- Job: takes a motor pinion's drive into the hollow reducer that rolls a robot's forearm. Two other drive shafts pass through its middle.
- Datum: the end face of the reducer's input hub; distances run toward the motor.
- Hub: 64 mm outside, six M4 threads on a 55 mm circle.
- Pinion: 28 teeth, module 1.5, 60 mm off the axis, teeth from 17 to 31 mm.
- Outer support: a ball bearing 70 × 90 × 10 mm, from −2 to 8 mm.
- Inside it, a needle bearing cup 42 mm across, from 15.5 to 29.5 mm, carries a 32 mm tube that turns at its own speed.
- The next gear's teeth begin at 33 mm.
- Load: 500 N m at the 50:1 reducer's output, or 13.3 N m here at 75 % efficiency; about 1,600 rpm.
- Runs in grease. 400 a year.

Centres of 60 mm and a 28-tooth pinion give 52 teeth, 78 mm on the pitch circle. The tooth force is 13.3 / 0.039 = 340 N. The wheel is turned and hobbed from 16MnCr5 and case-hardened for wear; pilot and both bearing seats are ground afterwards, so they run true to each other.

One piece does three jobs. A 64 mm recess centres it on the reducer's hub. A 70 mm seat outside takes the ball bearing, which stops on a 73.5 mm shoulder. A bore of 41.97 mm holds the needle cup under the teeth, which saves length.

Six M4 screws pass between needle seat and teeth. Their heads are sunk 21 mm, which leaves 10 mm of metal to clamp and keeps them clear of the next gear. The wheel ends at 31 mm, 2 mm short of that gear's teeth.

The model, in build123d:

```python
"""Roll wheel. z runs toward the motor from the wrist's centre; the brief's datum, the end face of the reducer's input hub, lies at z = 961."""

import math
from dataclasses import dataclass
from build123d import *

PRESS = 0.03  # ground seats: a ring under a turning load
RING_FIT = 0.01  # a small bearing's ground seat, m5 or N6
CLEARANCE = {3: 3.4, 4: 4.5, 5: 5.5, 6: 6.6, 8: 9, 10: 11, 12: 13.5}
COUNTERBORE = {4: 8, 5: 10, 6: 11, 8: 14.5, 10: 17.5, 12: 20}
KEYS = {12: (4, 4, 2.5, 1.8), 16: (5, 5, 3, 2.3), 28: (8, 7, 4, 3.3), 30: (4, 4, 2.5, 1.8)}  # DIN 6885 by shaft: width, height, depth in shaft and hub; the thin tube takes the small key
BALL_BEARINGS = {"6801": (12, 21, 5), "6001": (12, 28, 8), "6006": (30, 55, 13), "6808": (40, 52, 7), "6811": (55, 72, 9), "6814": (70, 90, 10), "6830": (150, 190, 20)}  # all sealed
NEEDLE_CUP, NEEDLE_RING = (35, 42, 14), (30, 35, 17)  # HK 3514 RS and its inner ring: bore, outside, width
J4_INPUT = 961
J4_REAR_BEARING = 959
J4_INPUT_D = 64
WRIST_MODULE, WRIST_GEAR_W = 1.5, 14
J4_TEETH = (28, 52)
J4_PLANE = 978
J5_PLANE = 994


def top(z, x=0, y=0):
    return Plane((x, y, z), x_dir=(1, 0, 0), z_dir=(0, 0, 1))


def polar(r, angle):
    return r * math.cos(math.radians(angle)), r * math.sin(math.radians(angle))


def circle_of(d, count, start=0, span=360):
    return [polar(d / 2, start + span * k / count) for k in range(count)]


def corners(x, y):
    return [(x, y), (-x, y), (-x, -y), (x, -y)]


def belt(circles, grow=0):
    """The outline that a belt takes, anticlockwise, round circles (x, y, r); a negative r is a hollow curve."""
    circles = [(Vector(x, y), r + grow) for x, y, r in circles]
    normals = [math.atan2((b - a).Y, (b - a).X) - math.acos((r - s) / (b - a).length) for (a, r), (b, s) in zip(circles, circles[1:] + circles[:1])]
    spot = lambda k, t: circles[k][0] + Vector(math.cos(t), math.sin(t)) * circles[k][1]
    edges = []
    for k, (_, r) in enumerate(circles):
        start, end = normals[k - 1], normals[k]
        turn = (end - start) % math.tau if r > 0 else -((start - end) % math.tau)
        if r:
            edges.append(Edge.make_three_point_arc(spot(k, start), spot(k, start + turn / 2), spot(k, end)))
        edges.append(Edge.make_line(spot(k, end), spot((k + 1) % len(circles), end)))
    return Face(Wire(edges))


def pad(plane, outline, height, taper=0, edge=0, mode=Mode.ADD):
    """Extrudes an outline from a plane, with draft, and rounds the far edge."""
    with BuildPart() as body:
        extrude(plane * outline, amount=abs(height), dir=plane.z_dir * math.copysign(1, height), taper=taper)
        if edge:
            fillet(body.faces().sort_by(Axis(plane.origin, plane.z_dir * height))[-1].edges(), edge)
    add(body.part, mode=mode)


def spin(profile, plane=Plane.XY, mode=Mode.ADD):
    """Revolves a section of (r, z), or (r, z, corner radius), about a plane's normal."""
    section = Face(Wire.make_polygon([(p[0], 0, p[1]) for p in profile]))
    for r, z, radius in (p for p in profile if len(p) == 3):
        section = section.fillet_2d(radius, [section.vertices().sort_by_distance((r, 0, z))[0]])
    revolve(plane * section, axis=Axis(plane.origin, plane.z_dir), mode=mode)


def stepped(z0, outside, inside=(), chamfer=0.5):
    """A turned section from z0 up. Each step is (diameter, z where it ends); outer corners get a chamfer."""
    def run(steps):
        starts = [z0, *(z for _, z in steps[:-1])]
        return [p for (d, z), start in zip(steps, starts) for p in ((d / 2, start), (d / 2, z))]

    points = [Vector(p) for p in run(outside) + run(inside or [(0, outside[-1][1])])[::-1]]
    section = []
    for a, b, c in zip(points[-1:] + points, points, points[1:] + points[:1]):
        size = min(chamfer, 0.4 * (b - a).length, 0.4 * (c - b).length)
        if b.X > 0 and (b - a).cross(c - b).Z > 0 and size >= 0.3:
            section += [b + (a - b).normalized() * size, b + (c - b).normalized() * size]
        else:
            section.append(b)
    return [(round(p.X, 3), round(p.Y, 3)) for p in section]


@dataclass
class Holes:
    """Like holes on a plane whose normal points out of the metal."""
    plane: Plane
    points: list
    d: float
    depth: float
    thread: float = 0  # length of the thread; d is then its major diameter
    pitch: float = 0
    sink: tuple = ()  # counterbore: diameter, depth
    reamed: bool = False
    through: bool = False

    def places(self, down=0):
        return [self.plane.location * Pos(x, y, -down) for x, y in self.points]


def passing(plane, points, m, length, sunk=0):
    return Holes(plane, points, CLEARANCE[m], length, sink=(COUNTERBORE[m], sunk) if sunk else (), through=True)


def drill(*sets):
    tools = []
    for h in sets:
        steps = [h.sink] if h.sink else []
        steps += [(h.d, h.thread), (round(h.d - h.pitch, 1), h.depth)] if 0 < h.thread < h.depth else [(h.d, h.depth)]
        starts = [0, *(z for _, z in steps[:-1])]
        with BuildPart() as tool:
            spin([(0, 0), *(p for (d, z), z0 in zip(steps, starts) for p in ((d / 2, -z0), (d / 2, -z))), (0, -h.depth)])
        tools += [tool.part.solid().moved(place) for place in h.places()]
    add(tools, mode=Mode.SUBTRACT)


J4_INPUT_BOLTS = circle_of(55, 6)
CASE_SHOULDER = J4_REAR_BEARING + BALL_BEARINGS["6814"][2]


def keyway(shaft, z0, z1):
    """Through a hub, toward +x."""
    width, _, _, depth = KEYS[shaft]
    pad(top(z0), belt([(x + shaft / 4 + depth / 2, y, 0) for x, y in corners(shaft / 4 + depth / 2, width / 2)]), z1 - z0, mode=Mode.SUBTRACT)


MID_REAR_BEARING = J5_PLANE - 2 - NEEDLE_RING[2]  # both its rings turn under the load, so both are pressed, and it floats on its needles; its seal, toward the wrist, shuts the gear room
NEEDLE_FLOAT = (NEEDLE_RING[2] - NEEDLE_CUP[2]) / 2
BACKLASH = 0.02  # of the module, off each tooth; all meshes of the wrist together leave about 2 minutes of play at the flange


def half_tooth(module, teeth, r, backlash=BACKLASH):
    """Half a tooth's angle at the radius r, in radians."""
    angle, base = math.radians(20), module * teeth / 2 * math.cos(math.radians(20))
    roll = math.acos(min(base / r, 1))
    return (math.pi / 2 - backlash) / teeth + math.tan(angle) - angle - math.tan(roll) + roll


@dataclass
class Spur:
    """A spur gear: its blank's steps as for stepped(), and where its teeth begin and end."""
    module: float
    teeth: int
    start: float
    end: float
    z0: float
    outside: list
    inside: list
    backlash: float = BACKLASH

    def blank(self):
        return stepped(self.z0, [(d or self.module * (self.teeth + 2), z) for d, z in self.outside], self.inside, 0.4)


def cut_teeth(gear):
    m, count = gear.module, gear.teeth
    root, foot, tip = (m * (count / 2 + k) for k in (-1.25, -0.95, 1))
    flank = [(r, math.degrees(math.pi / count - half_tooth(m, count, r, gear.backlash))) for r in (foot, foot + 0.85 * m, tip + 0.2)]
    floor = (root, flank[0][1] - math.degrees(0.21 * m / root))
    at = lambda spot, s: polar(spot[0], 180 / count + s * spot[1])
    with BuildSketch(top(gear.start)) as gaps:
        with BuildLine():
            for s in (-1, 1):
                ThreePointArc(*(at(spot, s) for spot in flank))
            Polyline(at(flank[0], -1), at(floor, -1), at(floor, 1), at(flank[0], 1))
            Polyline(at(flank[2], -1), at((tip + 1, 0), 1), at(flank[2], 1))
        make_face()
    gap = Solid.extrude(gaps.sketch.face(), (0, 0, gear.end - gear.start))
    add([gap.rotate(Axis.Z, 360 * k / count) for k in range(count)], mode=Mode.SUBTRACT)


def spur_gear(gear, *holes, shaft=0):
    with BuildPart() as wheel:
        spin(gear.blank())
        if holes:
            drill(*holes)
        if shaft:
            keyway(shaft, gear.z0, gear.outside[-1][1])
        cut_teeth(gear)
    return wheel.part


J4_BACK = J4_PLANE + WRIST_GEAR_W
ROLL_WHEEL = Spur(WRIST_MODULE, J4_TEETH[1], J4_PLANE, J4_BACK, J4_INPUT - 4, [(BALL_BEARINGS["6814"][0] + RING_FIT, CASE_SHOULDER), (73.5, J4_PLANE), (0, J4_BACK)],
                  [(J4_INPUT_D, J4_INPUT), (39, MID_REAR_BEARING + NEEDLE_FLOAT), (NEEDLE_CUP[1] - PRESS, J4_BACK)])
ROLL_WHEEL_HOLES = passing(top(J4_BACK), J4_INPUT_BOLTS, 4, J4_BACK - J4_INPUT, sunk=21)

result = spur_gear(ROLL_WHEEL, ROLL_WHEEL_HOLES)
```
